Each end of a magnet-filled tube is closed by one of these, and a screw through a fixed ear holds the tube by it. Datum: the tube's end face, on its axis.

- Tube: 10 mm outside, reamed to 8.8 mm for a depth of 3 mm. The contents leave 2.4 mm free at one end and 2.8 mm at the other.
- Ear: its face lies 0.63 mm beyond the end face. An M3 screw on the axis reaches 2.5 mm past the ear's face and must not press on the magnets. There is such an ear at each end, of aluminium, 4.5 mm thick and 9.7 mm wide at its root, which is 12 mm from the axis.
- Centring: the screw's hole in the ear is reamed and sets the tube's position, so the thread must run true to the tube.
- Load: 7.5 N along the axis, through adhesive, besides the pull of the screws as they close the gaps to the ears.
- Clean-room air, wiped with isopropanol.
- 600 a year.

Thread, spigot and shoulder must share one axis, or the tube stands off centre. Turning them in one chucking gives that, and 303 is the austenitic stainless grade that cuts most freely. 416 cuts better still, but it is magnetic and would draw off some of the end magnet's field.

The spigot is 8.74 mm in diameter and leaves 0.03 mm of glue gap in the 8.8 mm bore. It goes in 2.4 mm, which is all that the tighter end allows. Less its end chamfer it bonds over 2.2 mm: π × 8.74 × 2.2 = 60 mm² sees 7.5 / 60 = 0.13 MPa from the 7.5 N, which is little for an epoxy. The screws add more.

A flange of 10 mm diameter, flush with the tube, seats on the end face and fixes the depth. It is 0.6 mm thick, so 0.03 mm stays free to the ear until the screw is tightened. The second screw then springs the two ears together by both gaps, 0.06 mm, and the glue carries the pull. As a cantilever, one ear takes 3 × 69,000 × (9.7 × 4.5³ / 12) / 12³ = 8,800 N/mm and the two in series 4,400 N/mm, so the pull is at most 4,400 × 0.06 = 265 N with the gaps as drawn. With the 7.5 N that makes 272 / 60 = 4.5 MPa. A structural epoxy on roughened, degreased steel holds about 15 MPa, so the joint stands it, but the steel must be prepared so.

The M3 thread goes right through the plug's 3 mm, longer than the screw's 2.5 mm reach. The outer rims at both ends have 0.2 mm chamfers.

The model, in CadQuery:

```python
"""Rod plug. The flange is at the bottom and +Z points into the tube.
The origin is midway along the plug; the tube's end face lies at z = -0.9."""

import cadquery as cq

PLAY = 0.2
ROD_D = 10
SLIP = 0.03
PLUG_D = 8.8
PLUG_L = 3
FLANGE = 0.6

base = cq.Workplane("XY", origin=(0, 0, -PLUG_L / 2))
flange = base.circle(ROD_D / 2).extrude(FLANGE)

plug = (
    base.circle((PLUG_D - 2 * SLIP) / 2)
    .extrude(PLUG_L)
    .union(flange)
    .faces("<Z or >Z")
    .edges()
    .chamfer(PLAY)
    .faces(">Z")
    .workplane()
    .hole(3)
)

result = plug
```
